The chassis of our stair-climbing chair is two upright aluminium side plates, 8 mm thick, with their inner faces 416 mm apart. Their upper edges are joined already. Low down, the tracks hang outside the plates and try to swing the lower edges in and out.

Please design the piece that holds the lower edges at their distance; there are two in each chair, 200 a year. Each plate has a 9 mm hole for an M8 screw at each place, reached only from outside. The screws are 20 mm long and clamp with about 15 kN. Allow for 1 kN of push or pull along the piece. It lives under the chair, in dust and splashes.

Only the length is critical here, so the piece is a plain round bar, sawn to 416 mm and tapped M8 at both ends. The threads are 20 mm deep; the screw passes 8 mm of plate and engages 12 mm, one and a half diameters.

The working load hardly counts. 1 kN on a 16 mm bar is 5 MPa, and it would buckle only at about 13 kN.

The diameter comes from the clamped end. Round the plate's 9 mm hole a 16 mm bar bears on 137 mm², so 15 kN presses with 109 MPa. A 12 mm bar would leave 49 mm² and about 300 MPa, over the yield of 6061-T6. That alloy matches the plates and resists splashes.

The part in CadQuery (millimetres):

```python
"""Tie rod."""

import cadquery as cq
from math import radians, tan

PLATE_X = 208
TIE_ROD_D = 16
COARSE = {3: 0.5, 4: 0.7, 5: 0.8, 6: 1, 8: 1.25, 10: 1.5, 12: 1.75}
TAP_DRILL = {3: 2.5, 4: 3.3, 5: 4.2, 6: 5, 8: 6.8, 10: 8.5, 12: 10.2}


def tap(size, depth):
    """Blind tapped holes, drilled three pitches deeper than the thread."""
    core, floor = TAP_DRILL[size] / 2, depth + 3 * COARSE[size]
    return (
        cq.Workplane("XZ")
        .polyline([
            (0, 0),
            (size / 2, 0),
            (size / 2, -depth),
            (core, -depth),
            (core, -floor),
            (0, -floor - core / tan(radians(59))),
        ])
        .close()
        .revolve(360, (0, 0, 0), (0, 1, 0))
    )


diameter = TIE_ROD_D
length = 2 * PLATE_X
size = 8
depth = 20

hole = tap(size, depth)

result = (
    cq.Workplane("XY")
    .circle(diameter / 2)
    .extrude(length)
    .cut(hole.translate((0, 0, length)))
    .cut(hole.rotate((0, 0, 0), (1, 0, 0), 180))
)
```
